In a three-axis camera gimbal this part joins the yaw motor above to the roll motor behind the camera. Datum: the yaw axis at the yaw motor's lower, turning face; y aft, z up.

The roll axis runs along y at z −23.5, and the roll motor's fixed face looks aft at y 19.5. Both motors are 18 mm across, with a 6 mm pilot 0.8 high, two M1.6 threads 11 mm apart and a 4 mm bore for leads. The leads also cross from front to back at z −12.2, in a soft sleeve 4 mm across.

A 3 mm pin must rise at y 11 to stop the yaw. The rolling yoke carries another 3 mm pin, 11 mm to one side of the roll axis; it should meet this part at about 48° of roll.

When panned 90°, the part passes under a wall that stands 22.4 mm from the axis and comes down to z −6.6. Roll motor and camera weigh 50 g, or 5 N in a hard landing. 2,000 a year.

Two motor seats at right angles decide how true the camera sits, so the link is one piece of milled 6061 with reamed 6 mm pilot bores.

It is an angle 3 mm thick, or 2.3 mm in its sloping knee, and 11.8 mm wide. That width is the roll stop: the yoke's pin meets the link's side near 48°. The motor screws therefore lie on the centreline, the roll motor's with sunk heads. At the roll pilot's bore only 5.8 mm of width is left; 5 N at 21 mm bends it to about 12 MPa, so the narrow arm is ample.

The outer corner is cut back 8 mm over a height of 10. Panned sideways, the link then passes below and inside the fixed wall. A 2.98 mm hole takes the yaw stop's pin as a press fit. A 3.9 mm hole grips the 4 mm sleeve round the leads.

CAD program (CadQuery, mm):

```python
"""Yaw link. A narrow arm, beside which the ears of the rolling yoke rise; panned sideways, its knee passes under the fixed wall.

The yaw axis is at x = y = 0. The yaw motor's face, which is the brief's z = 0, lies at z = 26.5 here.
"""

from math import cos, radians
import cadquery as cq
from cadquery.selectors import NearestToPointSelector

M16_CLEAR = 1.8
PITCH_Y = -177
PITCH_Z = 3
YAW_Y = -171  # over the centre of mass of all that pans; only its distance from PITCH_Y counts here
ROLL_RANGE = 45
OVERRUN = 3
GM_L = 9
GM_PCD = 11
PILOT_D = 6
YOKE_BACK = 16.5
PIN_D, PIN_HOLE, STOP_R = 3, 2.98, 11  # pressed pins: the yaw and roll stops
MICRO_HEAD = 3.6
LINK_T, LINK_TOP, LINK_NOSE, LINK_TAIL, LINK_KNEE = 3, 26.5, 8, 9.5, (8, 10)
LINK_LINER_HOLE = 3.9
LINK_LINER_Z = 14.3

ROLL_SEAT = PITCH_Y + YOKE_BACK + GM_L - YAW_Y  # the roll motor's foot, from the yaw axis
LINK_BACK = ROLL_SEAT + LINK_T
LINK_UNDER = LINK_TOP - LINK_T
ROLL_HEAD_SEAT = 1
LINK_HALF = round(STOP_R * cos(radians(ROLL_RANGE + OVERRUN)) - PIN_D / 2, 1)  # its sides stop the roll

(run, rise), bottom = LINK_KNEE, PITCH_Z - LINK_TAIL
link = (
    cq.Workplane("YZ")
    .polyline([
        (LINK_BACK, bottom),
        (LINK_BACK, LINK_TOP - rise),
        (LINK_BACK - run, LINK_TOP),
        (-LINK_NOSE, LINK_TOP),
        (-LINK_NOSE, LINK_UNDER),
        (ROLL_SEAT - 5.5, LINK_UNDER),
        (ROLL_SEAT, LINK_TOP - rise),
        (ROLL_SEAT, bottom),
    ])
    .close()
    .extrude(LINK_HALF, both=True)
)

# the knee, outside and inside
link = link.edges(
    NearestToPointSelector((0, LINK_BACK, LINK_TOP - rise)) + NearestToPointSelector((0, LINK_BACK - run, LINK_TOP))
).fillet(2)
link = link.edges(
    NearestToPointSelector((0, ROLL_SEAT - 5.5, LINK_UNDER)) + NearestToPointSelector((0, ROLL_SEAT, LINK_TOP - rise))
).fillet(3.5)

# roll motor's screws and pilot, and the liner's hole, from the back
link = (
    link.copyWorkplane(cq.Workplane("ZX", origin=(0, LINK_BACK, PITCH_Z)))
    .pushPoints([(GM_PCD / 2, 0), (-GM_PCD / 2, 0)])
    .cboreHole(M16_CLEAR, MICRO_HEAD, ROLL_HEAD_SEAT, LINK_T)
    .pushPoints([(0, 0)])
    .hole(PILOT_D, LINK_T)
    .pushPoints([(LINK_LINER_Z - PITCH_Z, 0)])
    .hole(LINK_LINER_HOLE, LINK_T + 1)
)

# yaw motor's screws and pilot, and the stop pin's hole, from the top
link = (
    link.copyWorkplane(cq.Workplane("XY", origin=(0, 0, LINK_TOP)))
    .pushPoints([(0, GM_PCD / 2), (0, -GM_PCD / 2)])
    .hole(M16_CLEAR, LINK_T)
    .pushPoints([(0, 0)])
    .hole(PILOT_D, LINK_T)
    .pushPoints([(0, STOP_R)])
    .hole(PIN_HOLE, LINK_T + 1)
)

result = link
```
